- The glowing eyes of a toy robot: one small lamp has to light a slit across the face.
- Datum: centre of the slit, on the seam between the front and back of the helmet; distances run forward.
- Slit: 12.6 wide and 1.6 high at 6.6 forward, corners of 0.6, in a front wall 1.5 thick. It widens forward by 1° a side, to a height of 1.8 at the face. The wall's outer face lies 12.7 forward at the middle and curves back to the sides.
- Lamp: a 3 mm red LED. Its flange, 3.8 across and 1 thick, runs from 4.2 to 5.2, and its tip is at 9.4. Light output is that of 10 mA.
- Two posts of the helmet's back, 1.9 across and 4.6 to each side, end 7.15 forward.
- A child must not be able to push it in or pull it out.
- 200,000 a year.

One lamp behind a wide slit would show as a dot, so the visor is a light pipe. A flat blade, 11.5 wide and 1.5 high, stands in the slit with 0.2 to spare above and below at the face, and leads the light to its front edge, which sweeps back to follow the face.

Clear plastic would light only the middle of the slit. It does not turn the light aside: a ray that leaves the lamp at 30° runs on through the blade at 18°, so the beam of the 3 mm lens is only some 5 wide at the front edge. The blade's ends, at 8.8, even lie behind the lamp's tip at 9.4. So the tinted polycarbonate is a light-diffusing grade, which scatters the light sideways through the blade. The lamp's designer is asked for a 3 mm red LED of the same size with a milky lens, which also glows to its sides, toward the blade's ends. The ends will still be dimmer than the middle, and a lit sample must show whether they are bright enough. The diffusing grade also holds back some of the light, so the sample is lit at the lamp's own 10 mA.

At the blade's back a round boss of 5.5 takes the lamp in a hole of 3.06, where it is glued. The lamp's flange stops on the boss's end at 5.2.

The boss is much taller than the slit, so the piece cannot come out forward. The blade's back, at 7.2, rests against the helmet's two posts, so it cannot be pushed in. It needs no fastener of its own.

Tinted polycarbonate looks dark when the lamp is off, passes red light and takes a poke without cracking. The blade narrows by 0.6° toward the front, so it leaves the mould and enters the slit easily.

The part in FreeCAD (millimetres):

```python
"""Visor, of light-diffusing polycarbonate. A light pipe: the lamp is glued into its boss, and its edge stands in the slit."""

import math

import FreeCAD as App
import Part
from FreeCAD import Vector


def box(x0, x1, y0, y1, radius):
    """The corners of a rectangle."""
    return [(x, y, radius) for x, y in ((x0, y0), (x1, y0), (x1, y1), (x0, y1))]


def both(corners):
    """The corners of a symmetric outline from those of its +x half."""
    return [*corners, *((-c[0], *c[1:]) for c in reversed(corners) if c[0])]


GLUED = 0.06
SLIT = box(-6.3, 6.3, 156, 157.6, 0.6)
VISOR_BACK, VISOR_FRONT, LED_SEAT, LED_D = 7.2, 12.4, 4.2, 3
SLIT_Y = (SLIT[0][1] + SLIT[2][1]) / 2


def outline(corners, z=0.0, inset=0.0):
    """A closed wire at height z through convex, counter-clockwise corners (x, y) or (x, y, radius), drawn in by inset."""
    points = [Vector(c[0], c[1], z) for c in corners]
    runs = []
    for k, corner in enumerate(corners):
        come = (points[k] - points[k - 1]).normalize()
        go = (points[(k + 1) % len(points)] - points[k]).normalize()
        half = come.getAngle(go) / 2
        middle = (go - come).normalize()
        at = points[k] + middle * (inset / math.cos(half))
        if len(corner) > 2:
            radius = corner[2] - inset
            reach = radius * math.tan(half)
            runs.append((at - come * reach, at + middle * (radius * (1 / math.cos(half) - 1)), at + go * reach))
        else:
            runs.append((at,))
    edges = []
    for run, following in zip(runs, runs[1:] + runs[:1]):
        if len(run) > 1:
            edges.append(Part.Arc(*run).toShape())
        edges.append(Part.LineSegment(run[-1], following[0]).toShape())
    return Part.Wire(edges)


def pad(corners, z0, z1, inset, draft):
    """An outline raised from z0 to z1 with draft."""
    far = inset + (z1 - z0) * math.tan(math.radians(draft))
    return Part.makeLoft([outline(corners, z0, inset), outline(corners, z1, far)], True, True)


def upright(shape):
    """A shape drawn in XY, stood up in XZ."""
    return shape.rotated(Vector(0, 0, 0), Vector(1, 0, 0), 90)


def turned(profile):
    """A profile of (radius, height[, corner radius]) revolved about Z; it starts and ends on the axis."""
    return upright(Part.Face(outline(profile))).revolve(Vector(0, 0, 0), Vector(0, 0, 1), 360)


plan = both([(7, VISOR_BACK - 1), (7, 7.4), (3, VISOR_FRONT - 0.4, 4), (0, VISOR_FRONT + 0.2, 6)])

visor = pad([(x * 5.8 / 6.3, y - SLIT_Y, r) for x, y, r in SLIT], VISOR_BACK, 14, inset=0.03, draft=0.6)
visor = visor.common(upright(Part.Face(outline(plan, -2)).extrude(Vector(0, 0, 4))))
visor = visor.fuse(turned([(0, LED_SEAT + 1), (2.7, LED_SEAT + 1), (2.75, VISOR_BACK), (2.7, 10.6, 1.6), (0, 10.6)]))
visor = visor.cut(turned([
    (0, LED_SEAT),
    ((LED_D + GLUED) / 2, LED_SEAT),
    ((LED_D + GLUED) / 2, LED_SEAT + 5.3, 1.2),
    (0, LED_SEAT + 5.3),
]))

result = visor.removeSplitter()
Part.show(result)
```
